A 12B roller chain in a closed case needs something to rub on where its slack side is pushed inward. The part sits on an aluminium eccentric, 27.8 mm across and 40 mm long, that is turned and clamped to set the tension. The eccentric stands on a side plate, and a washer on its outer end overlaps its edge on one side. The chain covers from 17 to 39 mm off the side plate and runs at 1.3 m/s. In the working position the case wall is 21 mm from the eccentric's centre. Loads are light, as only the slack side touches it. One per machine, 20 a year, without regular service.

Steel link plates sliding at 1.3 m/s need a soft, slippery partner that wears in place of the chain. HDPE does this, and a plain sleeve turned from bar is the cheapest form at 20 a year.

The bore is 28 mm, so the sleeve has 0.2 mm of play on the eccentric and can creep round. Wear then spreads all round, in two tracks about 4 mm wide under the link plates, instead of cutting into one side. The outside is 36 mm, which gives 4 mm of wall to wear and still leaves 3 mm to the case.

At 39.6 mm it is 0.4 mm shorter than the eccentric. The washer therefore clamps the metal and not the plastic, yet its overlap keeps the sleeve on. That length also covers the chain's full width. All edges have a 0.5 mm chamfer.

CAD program (build123d, mm):

```python
"""Chain slipper."""

from build123d import *

SLIPPER_D = 36
ECCENTRIC_D = 28
ECCENTRIC_L = 40


def lathe(points):
    """A half section (radius, z) to revolve about Z; a point's third number chamfers that corner."""
    corners = []
    for before, p, after in zip(points[-1:] + points[:-1], points, points[1:] + points[:1]):
        here = Vector(*p[:2])
        corners += [here + (Vector(*q[:2]) - here).normalized() * p[2] for q in (before, after)] if len(p) > 2 else [here]
    with BuildSketch(Plane.XZ) as sketch:
        Polygon(*[(c.X, c.Y) for c in corners], align=None)
    return sketch.sketch


outside = SLIPPER_D
inside = ECCENTRIC_D
length = ECCENTRIC_L - 0.4
edge = 0.5

with BuildPart() as part:
    revolve(lathe([(inside / 2, 0, edge), (outside / 2, 0, edge), (outside / 2, length, edge), (inside / 2, length, edge)]), Axis.Z)

result = part.part
```
